Three hollow limbs of a 1.5 kg drone meet at its middle, at 60, -60 and 180 degrees from the nose, and this part ties their root blocks together from below while an aluminium plate does so from above, 16.5 mm away between mid-planes. From the centre, each 15 mm wide block has M2.5 screws at radii 92 and 118 mm, 10 mm to each side, and 3 mm pegs at 89 and 120 mm, and brings up to 12 N m in a hard landing; the battery bay hangs from 2.2 mm screws at x = 59.2, y = ±15 and x = -84.3, y = ±27.5 mm. Two 16 mm wide battery straps pass through at x = -23.3 and -66.3, 22.5 mm to each side, and two bare-ended 3.4 mm battery leads at x = 34.2, 7.2 mm apart; 150 a year.

Every feature is a hole or an edge, so this is a flat plate routed from sheet. I choose 2 mm phenolic laminate: it is stiff, and it insulates where the battery leads go through.

The landing moment becomes a pull of 12/0.0165 = 730 N. At the outer screws a 30 mm limb, less two 2.9 mm holes and one peg hole, leaves at least 42 mm², so the stress is no more than about 17 MPa.

The peg holes are 3.1 mm and set each limb's direction; the screws, in looser holes, only clamp. Between the limbs the outline widens just enough to take in the bay's screws and the strap slots. Those are 20 x 3 mm, so a strap threads easily. The leads share one slot, 14.2 x 7 mm. Two 24 mm openings lie on the centreline, and the outline's corners have 3 mm rounds.

CAD program (CadQuery, mm):

```python
"""Centre plate."""

import math
import cadquery as cq

HALF_SPAN = 280
SWEEP = 60
HEADINGS = (SWEEP, -SWEEP, 180)  # left arm, right arm, tail
CENTRE_X = -HALF_SPAN / math.tan(math.radians(SWEEP))
TAP_CLEAR = 2.7
M25_CLEAR = 2.9
ROOT_END = 125
ROOT_BOLTS = (92, 118)
ROOT_BOLT_Y = 10
ROOT_PEGS = (89, 120)
ROOT_PEG_HOLE = 3.1
PLATE_T = 2
LIMB_W = 30
PLATE_CORNER = 3
BATTERY = (137, 44, 30)
STRAPS = (-185, -228)
STRAP_W = 16
STRAP_T = 1
BAY_FRONT = -106
BAY_SCREWS = [(x, side * y) for x, y in ((BAY_FRONT + 3.5, 15), (-246, 27.5)) for side in (1, -1)]
PLUG_X = -127.5
PLUG_PITCH = 7.2


def turned(a, b, angle):
    c, s = math.cos(math.radians(angle)), math.sin(math.radians(angle))
    return a * c - b * s, a * s + b * c


def y_outline(nose, waist):
    """A plate's outline, with three limbs out to the root sockets. nose, waist: the left half's corners ahead of the arm and behind it."""
    half, (sine, cosine) = LIMB_W / 2, turned(1, 0, SWEEP)[::-1]
    on_arm = lambda y, across: turned((y - across * cosine) / sine, across, SWEEP)
    left = [
        *nose,
        on_arm(nose[-1][1] if nose else ROOT_BOLT_Y + half, -half),
        turned(ROOT_END, -half, SWEEP),
        turned(ROOT_END, half, SWEEP),
        on_arm(waist[0][1], half),
        *waist,
        (-ROOT_END, half),
    ]
    return left + [(x, -y) for x, y in left[::-1]]


ROOT_HOLES = [turned(r, side * ROOT_BOLT_Y, heading) for heading in HEADINGS for r in ROOT_BOLTS for side in (1, -1)]
PEG_HOLES = [turned(r, 0, heading) for heading in HEADINGS for r in ROOT_PEGS]
STRAP_Y = BATTERY[1] / 2 + STRAP_T / 2

outline = y_outline([(66, 20)], [(-90, 33), (-104, LIMB_W / 2)])
result = (
    cq.Workplane("XY")
    .polyline(outline)
    .close()
    .extrude(PLATE_T)
    .edges("|Z")
    .fillet(PLATE_CORNER)
    .faces(">Z")
    .workplane(origin=(0, 0, 0))
    .pushPoints(ROOT_HOLES)
    .hole(M25_CLEAR)
    .pushPoints(PEG_HOLES)
    .hole(ROOT_PEG_HOLE)
    .pushPoints([(x - CENTRE_X, y) for x, y in BAY_SCREWS])
    .hole(TAP_CLEAR)
    .pushPoints([(x - CENTRE_X, side * STRAP_Y) for x in STRAPS for side in (1, -1)])
    .slot2D(STRAP_W + 4, 3)
    .cutThruAll()
    .pushPoints([(PLUG_X - CENTRE_X, 0)])
    .slot2D(PLUG_PITCH + 7, 7, 90)
    .cutThruAll()
    .pushPoints([(0, 0), (-44, 0)])
    .hole(2 * 12)
)
```
